- Supports twelve round-bottomed glass tubes, 13 mm across, and keeps each bottom centred under its outlet.
- Datum: the shelf's middle. Tubes stand in two rows of six, 29.5 mm apart along x, with rows at y = ±18.
- Three 10 mm posts pass through at (-70, 0), (59, -28) and (59, 28). A clip on each post carries the shelf from below.
- It hangs in a glass vessel that is 167 x 76 mm inside at this height, with 6 mm corner radii.
- Weight of full tubes: about 2.5 N. The user moves the shelf up or down the posts by hand.
- Spilled solvents, for up to ten minutes.
- Made 1,000 times a year.

The load is tiny, so stock 6.35 mm PP sheet is stiff enough and can be routed without a mould.

A tube's round bottom centres itself on a circular edge. Each dimple is part of a 6 mm radius sphere, 2 mm deep, so its rim is 8.9 mm across. The tube's 6.5 mm radius is larger than the sphere's, so it rests on that rim and not on the dimple's floor, and sinks 1.8 mm. Under each dimple 4.35 mm of plate remains.

The outline, 164 x 72 mm with 6 mm corner chamfers, leaves 1.5 mm or more to the glass on each side. Post holes of 10.5 mm give 0.25 mm of play all round: loose enough to slide by hand, close enough to keep the dimples in line. The holes by the long edges keep 2.75 mm of plate outside them.

The model, in CadQuery:

```python
"""Dimple shelf."""

import cadquery as cq

PORT_PITCH, ROW_GAP, PORT_COLUMNS = 29.5, 36, 6
PORTS = [((i - (PORT_COLUMNS - 1) / 2) * PORT_PITCH, side * ROW_GAP / 2) for side in (-1, 1) for i in range(PORT_COLUMNS)]
SHELF_L, SHELF_W, SHELF_CHAMFER, PLATE_T = 164, 72, 6, 6.35
DIMPLE_R, DIMPLE_DEPTH = 6, 2
POST_HOLE = 10.5
POSTS = [(-70, 0), (2 * PORT_PITCH, -28), (2 * PORT_PITCH, 28)]  # the pair stands midway between two columns of tubes

plate = (
    cq.Workplane("XY")
    .rect(SHELF_L, SHELF_W)
    .extrude(PLATE_T)
    .edges("|Z")
    .chamfer(SHELF_CHAMFER)
    .faces(">Z")
    .workplane(origin=(0, 0, 0))
    .pushPoints(POSTS)
    .hole(POST_HOLE)
)

dimple = cq.Workplane("XZ").sphere(DIMPLE_R).val()
dimples = (
    cq.Workplane("XY", origin=(0, 0, PLATE_T - DIMPLE_DEPTH + DIMPLE_R))
    .pushPoints(PORTS)
    .eachpoint(lambda loc: dimple.moved(loc), True)
)

result = plate.cut(dimples)
```
